- Holds a slide's M8 sensor socket behind a hole in the frame's thin side wall.
- Datum (mm): x inward from the wall's outer face, y from the socket's axis, z from the floor rib's top.
- Rib: x 6 to 17, M3 threads at x 12.5, y ±8.
- Socket: thread M8 x 1, put in from behind, with a collar that seats on the holder's rear face. Its axis is at z 11.5. Its nose reaches 15 forward of the collar and must end at x 0.5.
- A 25 diameter coupling turns inboard, its axis at x 30.5, z 36.
- Load: 50 N tug on the cable, outward.
- Quantity: 300 a year.

The collar has to seat at x 15.5 and the rib's threads lie at x 12.5, so a post 6 thick stands centred over them. It is a plain block sawn from 6061-T6 flat bar, 22 long and 20 high, drilled and tapped in a jig. Nothing about it needs milling.

The M8 x 1 thread runs through the full 6, six turns, and an outward tug pulls the collar against the post instead of loading the thread.

Two 3.4 holes run down through the height for long M3 screws. They leave 1.3 of metal front and back, and 2.3 to the socket's hole.

The tug tips the post with 50 × 11.5 = 575 N mm. Over the 3 from screws to edge that is about 190 N, shared by two M3.

CAD program (CadQuery, mm):

```python
"""Socket post. About the middle of its underside."""

import cadquery as cq

CLEAR = {3: 3.4, 4: 4.5, 5: 5.5, 6: 6.6}  # clearance holes
RIB_Z = 10
SOCKET_Z = 21.5
SOCKET_D = 8
POST_SIZE, POST_SCREW_PITCH = (6, 22, 20), 16

post = (
    cq.Workplane("XY")
    .box(*POST_SIZE, centered=(True, True, False))
    .faces(">Z")
    .workplane(origin=(0, 0, 0))
    .rarray(1, POST_SCREW_PITCH, 1, 2)
    .hole(CLEAR[3])
    .faces(">X")
    .workplane(origin=(0, 0, SOCKET_Z - RIB_Z))
    .hole(SOCKET_D)
)

result = post
```
